An air shower's final filter, 610 x 610 x 69 mm and 3.6 kg, stands upright against a seat plate of 0.91 mm stainless steel, with a gasket squeezed to 4 mm between them. One part below the filter carries it and an identical one lies 5 mm above it; both must keep the plate flat under the gasket, and both fit between two stainless uprights whose faces are 616 mm apart. From the part's face toward the filter and its mid-length, M6 clamp bolts come through the plate 13.5 mm outward at ±200 mm, and the heels of the clamps press on the part as far out as 39.5 mm; the blower's 730 Pa pushes the filter off its seat, the filtered air must stay clean, and 1600 parts are needed a year.

A shelf for the filter and a stiffener for the plate can be the same angle. I fold it from a laser-cut strip of 0.91 mm stainless steel, which spot-welds well to a plate of equal thickness and sheds nothing into the clean air.

The shelf stands out 50 mm. While the clamps are off, the gasket is 6 mm thick and the filter's centre of mass is 6 + 69 / 2 = 40.5 mm from the plate, so the filter rests on the shelf without tipping.

The other leg, 46 mm wide, lies on the plate and doubles the sheet where the clamps bear. It ends 6.5 mm beyond their heels. The air pushes with 730 x 0.61 x 0.61 = 272 N, or 68 N for each of four clamps, on top of the gasket's own force.

Two 6.6 mm holes let the bolts through. The angle is 616 mm long and meets both uprights, so the corners can be welded into a closed frame round the gasket.

The part in FreeCAD (millimetres):

```python
"""Filter cradle. Joins the uprights below and above the filter, so that the seat stays flat under the gasket; two clamps stand on its foot."""

import FreeCAD as App
import Part
from FreeCAD import Vector
from math import sqrt

SKIN = 0.91
CLEAR = {3: 3.4, 4: 4.5, 5: 5.5, 6: 6.6, 8: 9}  # ISO 273 clearance holes
HEPA = 610
CLAMP_AT = 321
CLAMP_PITCH = 400
HEPA_PLAY, HEPA_HEADROOM = 3, 5  # at each side of the filter, and over it
CRADLE_D = 50
CRADLE_FOOT = 46

# The section of the folded sheet, at the low y end; the bend's inner radius is SKIN
length = HEPA + 2 * HEPA_PLAY
y = -length / 2
bend = 2 * SKIN  # outer radius, and the bend's centre in x and z
outer_mid = bend - bend * sqrt(0.5)
inner_mid = bend - SKIN * sqrt(0.5)

a = Vector(0, y, CRADLE_D)
b = Vector(0, y, bend)
c = Vector(bend, y, 0)
d = Vector(CRADLE_FOOT, y, 0)
e = Vector(CRADLE_FOOT, y, SKIN)
f = Vector(bend, y, SKIN)
g = Vector(SKIN, y, bend)
h = Vector(SKIN, y, CRADLE_D)

section = Part.Wire([
    Part.LineSegment(a, b).toShape(),
    Part.Arc(b, Vector(outer_mid, y, outer_mid), c).toShape(),
    Part.LineSegment(c, d).toShape(),
    Part.LineSegment(d, e).toShape(),
    Part.LineSegment(e, f).toShape(),
    Part.Arc(f, Vector(inner_mid, y, inner_mid), g).toShape(),
    Part.LineSegment(g, h).toShape(),
    Part.LineSegment(h, a).toShape(),
])
cradle = Part.Face(section).extrude(Vector(0, length, 0))

# Clamp bolts through the foot
x_bolt = CLAMP_AT - (HEPA + HEPA_HEADROOM) / 2
for j in (-1, 1):
    cradle = cradle.cut(Part.makeCylinder(CLEAR[6] / 2, 3 * SKIN, Vector(x_bolt, j * CLAMP_PITCH / 2, -SKIN)))

result = cradle
Part.show(result)
```
